This is the left wall of a teleprinter's cover, and the front panel, back and two lids lie on its edge, starting 8 mm inside the machine's left face, along a line through these points, with rounded corners (mm behind the base's front edge / above the table): 2/5, −6/39, 126/102, 148/236, 168/249, 263/276, 282/303, 302/307, 355/307, 410/301, 457/284, 479/250, 479/5. A lid latch, whose nose ends 17.4 mm inside the left face, must hook 1.6 mm under that edge; inside, the wall carries a hold-down rail (50 to 450 back, 6 to 20 up) and an electrical shelf (360 to 456 back, 235 to 250 up). The base's top is 4.8 mm above the table, people may push the cover sideways with 150 N, the room is dry, and 1,200 are made a year.

The panels need a ledge that follows eleven corners, some hollow and some round. A brake cannot bend such a flange, so the wall is one drawn tray: DC01, 1.21 mm, cut as a laser blank, drawn over a punch and trimmed. It is painted with the rest of the cover, after all welding, as spot welds need bare steel.

The rim is 19 mm wide. Its inner edge gives the latch its 1.6 mm, and the panels lap on it by 11 mm, enough for spot welds. The 6 mm outer radius between wall and rim is about five thicknesses and ends before the panels begin.

Two beads stiffen the large flat. They are 1.5 mm deep and about 8 mm wide. One runs level for 244 mm at 228 mm height, just below the shelf's foot; the other runs 86 mm down behind the front face. Both are pressed inward, the way the rim points, and are shallow enough to leave no undercut.

The lower edge stops 0.5 mm above the base.

CAD program (CadQuery, mm):

```python
"""Side left."""

import math

import cadquery as cq

T = 1.21  # panels and brackets, 18 gauge
BASE_T = 4.76
NOSE_Y = 2
OUTLINE = {"nose": (35.5, 103, 8), "apron": (146, 25.5, 12), "face": (136, 80.5, 8), "rail": (23, 32, 8),
           "slope": (99, 16, 12), "rise": (33, 54, 25), "shoulder": (20, 14, 80), "crown": (53, 0, 200),
           "brow": (56, -7, 170), "fall": (49.5, -19, 50), "tail": (41, -58, 8), "back": (244, -90, 0)}
RIM_W, RIM_R = 19, 6
SEAM = 0.5  # the cover stands on pads under its keeper rails, with its edges this clear of the base
BEAD_R, BEAD_DEEP = 6, 1.5
BEADS = [((204, 228), (448, 228)), ((188, 210), (173, 125))]


def toward(heading):
    return cq.Vector(math.cos(math.radians(heading)), math.sin(math.radians(heading)))


CORNERS = [cq.Vector(NOSE_Y, BASE_T)]
for length, heading, _ in OUTLINE.values():
    CORNERS.append(CORNERS[-1] + toward(heading) * length)


def bead(start, end, radius):
    """A round-ended bar along the bead, its axis outside the skin."""
    a, b = cq.Vector(BEAD_DEEP - BEAD_R, *start), cq.Vector(BEAD_DEEP - BEAD_R, *end)
    along = b - a
    length = along.Length
    s = radius * math.sqrt(0.5)
    return (
        cq.Workplane(cq.Plane(origin=a, xDir=along, normal=along.cross(cq.Vector(-1, 0, 0))))
        .moveTo(-radius, 0)
        .threePointArc((-s, s), (0, radius))
        .lineTo(length, radius)
        .threePointArc((length + s, s), (length + radius, 0))
        .close()
        .revolve(360, (0, 0), (1, 0))
    )


def side_form(inset, depth):
    """The body of the left side, inset from its outer skin, and running on below the base."""
    runs = list(OUTLINE.values())
    nose = OUTLINE["nose"][1]
    start = CORNERS[0] - toward(nose) * 20 + toward(nose - 90) * inset
    end = CORNERS[-1] - cq.Vector(inset, 20)

    profile = cq.Workplane("YZ", origin=(inset, 0, 0)).moveTo(start.x, start.y)
    for corner, (_, before, radius), (_, after, _) in zip(CORNERS[1:], runs, runs[1:]):
        setback = radius * math.tan(math.radians(abs(after - before)) / 2)
        p = corner - toward(before) * setback + toward(before - 90) * inset
        q = corner + toward(after) * setback + toward(after - 90) * inset
        profile = profile.lineTo(p.x, p.y).tangentArcPoint((q.x, q.y), relative=False)

    form = (
        profile.lineTo(end.x, end.y)
        .close()
        .extrude(depth - inset)
        .faces("<X")
        .edges("not <Z")
        .fillet(RIM_R - inset)
    )
    for bead_start, bead_end in BEADS:
        form = form.cut(bead(bead_start, bead_end, BEAD_R + inset))
    return form


def make_side_left():
    below = cq.Workplane("XY", origin=(0, 240, BASE_T + SEAM)).rect(100, 600).extrude(-50)
    return side_form(0, RIM_W).cut(side_form(T, RIM_W + 1)).cut(below)


result = make_side_left()
```
